Operators move a hanging control panel by a round bar handle under its sheet steel box. The box's floor is only 1.52 mm thick, and I don't want it to dent where the handle meets it. Design the piece that goes between them, one at each end of the handle.

With the handle end's axis as datum: the bar is 22.2 mm in diameter and meets the floor squarely. An M8 screw comes down from inside the box, through the floor and your part, into the bar. The box's front face is 25 mm in front of the axis, and the floor bends up into it with an outside radius of 3.5 mm. The box's side is 32 mm away. The handle hangs about 90 mm below the floor, and people pull it forward with up to 100 N, shared by both ends. The handle is black. 12 needed a year.

The thin floor needs a wider footing than the bar gives. A pull of 50 N at 90 mm makes 4.5 N m at each end. The bare bar would pivot on its own rim, 11 mm from the screw, and press there with about 405 N. A disc 48 mm across bears as far forward as the floor is flat, 21.5 mm from the screw, and the force falls to about 210 N. That needs a tight screw, so that bar and disc tip as one: about 1.5 kN keeps the bar's end flat on the disc, and tightening to 10 N m gives about 6 kN.

48 mm is nearly the most that fits: the disc's edge stays 1 mm behind the box's front face.

It's laser-cut from 3.04 mm DC01 steel sheet, twice the floor's thickness, so the disc spreads the load instead of bending with the floor. The one hole, 9 mm, clears the M8 screw, which clamps floor, disc and bar together. Being round, it has no right way to face at assembly. It's painted black to match the handle.

The part in CadQuery (millimetres):

```python
"""Grip flange."""

import cadquery as cq

CLEARANCE = {2: 2.4, 2.5: 2.9, 3: 3.4, 4: 4.5, 5: 5.5, 6: 6.6, 8: 9, 10: 11, 12: 13.5}
GRIP_FLANGE = (48, 3.04)

result = (
    cq.Workplane("XY")
    .workplane(offset=-GRIP_FLANGE[1])
    .circle(GRIP_FLANGE[0] / 2)
    .circle(CLEARANCE[8] / 2)
    .extrude(GRIP_FLANGE[1])
)
```
